Three rotors of a hexacopter turn anticlockwise seen from above, and each needs a propeller that gives 7.1 N at 7,800 rpm for 0.10 N m. Owners break and replace them often. 15,000 a year for new craft.

Datum: the motor's top face, on the rotor's axis.

- The hub stands on that face, which is 15 mm across. A 6 mm stud rises from it to 9 mm.
- A knurled metal nut, 9 mm in diameter, is fixed in the hub from 2 to 11 mm up. Its 12 mm cap lies on top of the hub.
- The next rotor's axis is 275 mm away, and equal discs must stay at least 30 mm apart.
- Leads and ties on the arm lie 13 mm or more below the datum.
- Flown from grass and gravel.

For a part that is broken often, the price of the spare counts. Two blades and the hub are one moulding in PA6-GF30, which is stiff enough for thin blades and tough enough for grass.

The diameter is 239 mm, which leaves 36 mm between discs. Blade angle falls from 21 degrees near the root to 8 at the tip, for a pitch of about 110 mm over the outer half. The chord is widest, 32 mm, at 29 mm radius. Sections thin from over 4 mm at the hub to 1.3 mm at the tip, and the edges are 0.8 mm so that the mould fills. The lowest edge hangs about 3.5 mm below the datum, well clear of the leads.

The hub is 15.5 mm across and 11 mm high. Its drafted seat grips the nut's knurl, and the nut's cap holds the hub down against the lift. The gate sits under the hub's middle, where the 6.2 mm stud hole is drilled afterwards.

The model, in build123d:

```python
"""Anticlockwise propeller."""

import math
from functools import cache
from build123d import *

LEAD_IN = 0.3
PROP_R, TIP_R = 119.5, 8
HUB_D, HUB_FOOT_D, HUB_TOP_D, HUB_H, HUB_BAND = 15.5, 14.6, 13.4, 11, (2.6, 5.4)
BLADE_Z, EDGE_T = 4, 0.8            # edges as thick as the mould fills
BLADE = (  # radius, trailing edge, leading edge, angle, thickness, camber
    (5, -5, 5, 3, 4.4, 0), (10, -7.5, 7, 11, 4, 0.2), (16, -12.5, 9.2, 18, 3.3, 0.6), (22, -17, 10.8, 21, 2.9, 1),
    (29, -18.6, 11.6, 21, 2.7, 1.2), (38, -17.6, 11.4, 20, 2.5, 1.3), (50, -15.6, 10.6, 18, 2.3, 1.2), (65, -13.2, 9.5, 15, 2, 1),
    (83, -10.2, 8.1, 12, 1.7, 0.8), (101, -7.3, 6.7, 10, 1.5, 0.6), (120, -4.3, 5.2, 8, 1.3, 0.4))
NUT_D = 9
NUT_Z = 2
HUB_BORE = 6.2
HUB_FLOOR = NUT_Z - 0.2             # under the nut


def rounded(corners, radii):
    """A polygon with a radius for all corners, or one for each."""
    radii = radii if isinstance(radii, (list, tuple)) else [radii] * len(corners)
    with BuildSketch(mode=Mode.PRIVATE) as sketch:
        with BuildLine():
            Polyline(*corners, close=True)
        make_face()
        for corner, radius in zip(corners, radii):
            if radius:
                fillet(sketch.vertices().sort_by_distance((*corner, 0))[0], radius)
    face = sketch.face()
    return face if face.normal_at().Z > 0 else -face


def revolved(profile):
    """A turned body about z from its (radius, height) corners."""
    with BuildPart(mode=Mode.PRIVATE) as part:
        with BuildSketch(Plane.XZ):
            add(rounded(profile, 0))
        revolve(axis=Axis.Z)
    return part.part


def blade_poles(station, side):
    """Control points of a blade section's upper (1), middle (0) or lower (-1) line, from the trailing to the leading edge."""
    radius, trail, lead, angle, thick, camber = station
    belly = (thick - EDGE_T) * side / 2
    rises = (0, camber + belly, 1.6 * (camber + belly), 0)
    chord = [trail + (lead - trail) * k / 3 for k in range(4)]
    return [Vector(radius, y, BLADE_Z + y * math.tan(math.radians(angle)) + rise + side * EDGE_T / 2) for y, rise in zip(chord, rises)]


@cache
def propeller_moulding():
    """The anticlockwise propeller as it leaves the mould, with the hub's floor still closed."""
    with BuildPart(mode=Mode.PRIVATE) as blade:
        sections = []
        for station in BLADE:
            upper, lower = blade_poles(station, 1), blade_poles(station, -1)
            sections.append(Face(Wire([Edge.make_bezier(*upper), Edge.make_line(upper[3], lower[3]), Edge.make_bezier(*lower[::-1]), Edge.make_line(lower[0], upper[0])])))
        loft(sections)
        with BuildSketch():     # rounded tip
            with Locations((PROP_R, 0)):
                Rectangle(1.5 * TIP_R, 4 * TIP_R)
            with Locations((PROP_R - TIP_R, 0.5)):
                Circle(TIP_R, mode=Mode.SUBTRACT)
        extrude(amount=HUB_H, mode=Mode.SUBTRACT)
    with BuildPart(mode=Mode.PRIVATE) as propeller:
        add(revolved([(0, 0), (HUB_FOOT_D / 2, 0), (HUB_D / 2, HUB_BAND[0]), (HUB_D / 2, HUB_BAND[1]), (HUB_TOP_D / 2, HUB_H), (0, HUB_H)]), rotation=(0, 0, 90))
        with PolarLocations(0, 2):
            add(blade.part)
        add(nut_seat(), mode=Mode.SUBTRACT)
    return propeller.part


def nut_seat():
    """The drafted seat that the nut's knurl bites into."""
    seat = NUT_D / 2
    return revolved([(0, HUB_FLOOR), (seat - 0.05, HUB_FLOOR), (seat + 0.03, HUB_H - LEAD_IN), (seat + LEAD_IN, HUB_H), (0, HUB_H)])


with BuildPart() as propeller:
    add(propeller_moulding())
    Hole(HUB_BORE / 2)      # clearance for the stud; drilling it takes the gate away

result = propeller.part
```
